- Closes the belt drive in one prong of a robot's wrist fork.
- Datum: the wrist's bend axis, and the prong's flat joint face.
- Prong outline: 422 mm long, round with radius 52 about the bend axis, drawn in at the middle, 113 mm high at its rear end.
- Nine M4 threads lie 6 mm inside that outline.
- Pulleys: 73 mm across on the bend axis; 25 mm across at 257 mm behind and 54 mm above it. With their end screws they stand 12.2 mm out of the joint face.
- The fork reaches into workpieces, so every millimetre of width counts.
- Weld spatter and grinding dust must stay out.
- Mechanics take it off to change belt or motor.
- Yearly number: 1,500.

Width is what this cover must save. The screws on the pulleys end 12.2 off the joint, so I put the inside of the roof at 13.5 and make it 3.5 thick: 17 in all. A356 from a gravity die fills such a wall over 422 mm and takes a knock better than a plastic lid, which spatter would also burn.

The outline follows the prong, so no edge stands out to catch. The rim is 5 wide at the joint and is faced flat for liquid gasket. Round each of the nine screws it swells into a boss, because 5 mm alone wouldn't hold a 4.5 hole.

The screw heads sit in pockets 11 above the joint, so they stay near the surface and a short key reaches them. The sides have 3° of draft, and the outer edge is rounded by 6 to slide off workpieces. That rounding sets the pockets' depth: the heads are 7 across and 4 high, and in pockets 12 above the joint their outer sides would stand about 0.3 out of it. At 11 they lie about 0.5 under it.

CAD program (CadQuery, mm):

```python
"""Left cover. The bend axis lies along y at x = 1082, z = 0; the joint face is at y = 90, and the roof lies toward +y."""

import math
import cadquery as cq

UPPER_ARM = 1082
CENTRE = (0, 0)
FORK_TIP = (UPPER_ARM, 0)
CLEAR = {3: 3.4, 4: 4.5, 5: 5.5, 6: 6.6, 8: 9, 10: 11, 12: 13.5, 16: 18}


def polar(radius, angle, about=CENTRE):
    return about[0] + radius * math.cos(math.radians(angle)), about[1] + radius * math.sin(math.radians(angle))


def grown(outline, by):
    return [(u, v, r + by) for u, v, r in outline]


FORK_X = 705
PRONG = [(736, 10, 24), (815, -62, -70), (*FORK_TIP, 52), (1064, 111, -60), (800, -51, 150), (736, 75, 24)]
PRONG_Y = 90
SIDE_COVER_Y = 107
PRONG_RIM = 6
SIDE_SEAT_Y = 101  # sinks the M4 heads under the rounding of the outer edge
SIDE_SCREWS_NEAR = [(717, 9), (722, 87), (870, 82), (955, 64), (1056, 45), polar(46, -20, FORK_TIP), (1030, -30), (935, -10), (800, 14)]


def corners(outline):
    """Each circle's arc: start, middle and end."""
    normals = [math.degrees(math.atan2(b[1] - a[1], b[0] - a[0]) - math.acos(max(-1, min(1, (a[2] - b[2]) / math.dist(a[:2], b[:2])))))
               for a, b in zip(outline, outline[1:] + outline[:1])]
    arcs = []
    for (u, v, r), before, after in zip(outline, normals[-1:] + normals, normals):
        sweep = (after - before) % 360 if r >= 0 else -((before - after) % 360)
        arcs.append([polar(r, before + sweep * f, (u, v)) for f in (0, 0.5, 1)])
    return arcs


def sketch(outline, y):
    """The wire of an outline, square to the y axis."""
    arcs = corners(outline)
    path = cq.Workplane("XZ", origin=(0, y, 0)).moveTo(*arcs[0][0])
    for (_, middle, end), following in zip(arcs, arcs[1:] + arcs[:1]):
        path = path.threePointArc(middle, end).lineTo(*following[0])
    return path.close().val()


def pad(outline, y0, y1, draft, edge):
    """The solid of an outline from y0 to y1; it narrows by the draft, and its far edge is rounded."""
    far = grown(outline, -(y1 - y0) * math.tan(math.radians(draft)))
    solid = cq.Solid.makeLoft([sketch(outline, y0), sketch(far, y1)], True)
    return cq.Workplane(obj=solid).faces(">Y").edges().fillet(edge)


def nearest(outline, p):
    """The point of an outline nearest to p."""
    arcs, found = corners(outline), []
    for (u, v, r), (start, middle, end), following in zip(outline, arcs, arcs[1:] + arcs[:1]):
        q = polar(abs(r), math.degrees(math.atan2(p[1] - v, p[0] - u)), (u, v))
        if math.dist(q, middle) <= math.dist(start, middle):
            found.append(q)
        du, dv = following[0][0] - end[0], following[0][1] - end[1]
        t = ((p[0] - end[0]) * du + (p[1] - end[1]) * dv) / (du**2 + dv**2)
        t = max(0, min(1, t))
        found.append((end[0] + t * du, end[1] + t * dv))
    return min(found, key=lambda q: math.dist(p, q))


SIDE_SCREWS = [nearest(grown(PRONG, -PRONG_RIM), p) for p in SIDE_SCREWS_NEAR]


def belt_room(y0, y1, edge):
    """The room for a belt, between the bosses of the cover's screws."""
    boss_y = y1 + (y1 - y0) / 20
    bosses = (
        cq.Workplane("XZ", origin=(0, boss_y, 0))
        .pushPoints(SIDE_SCREWS)
        .circle(13 / 2)
        .extrude(boss_y - y0, taper=3)
    )
    return pad(grown(PRONG, -PRONG_RIM + 1), y0, y1, 3, edge).cut(bosses)


def side_cover_casting():
    skin = pad(PRONG, PRONG_Y - 1, SIDE_COVER_Y, 3, 6)
    return skin.cut(belt_room(PRONG_Y - 2, SIDE_COVER_Y - 3.5, 3))


def make_left_cover():
    # Joint face
    facing = (
        cq.Workplane("XZ", origin=(0, PRONG_Y, 0))
        .moveTo((FORK_X + UPPER_ARM + 56) / 2, (104 - 56) / 2)
        .rect(UPPER_ARM + 56 - FORK_X, 104 + 56)
        .extrude(2)
    )
    # Screw holes and their seats
    return (
        side_cover_casting()
        .cut(facing)
        .copyWorkplane(cq.Workplane("ZX", origin=(0, SIDE_COVER_Y + 1, 0)))
        .pushPoints([(z, x) for x, z in SIDE_SCREWS])
        .cboreHole(CLEAR[4], 7.5, SIDE_COVER_Y + 1 - SIDE_SEAT_Y)
    )


result = make_left_cover()
```
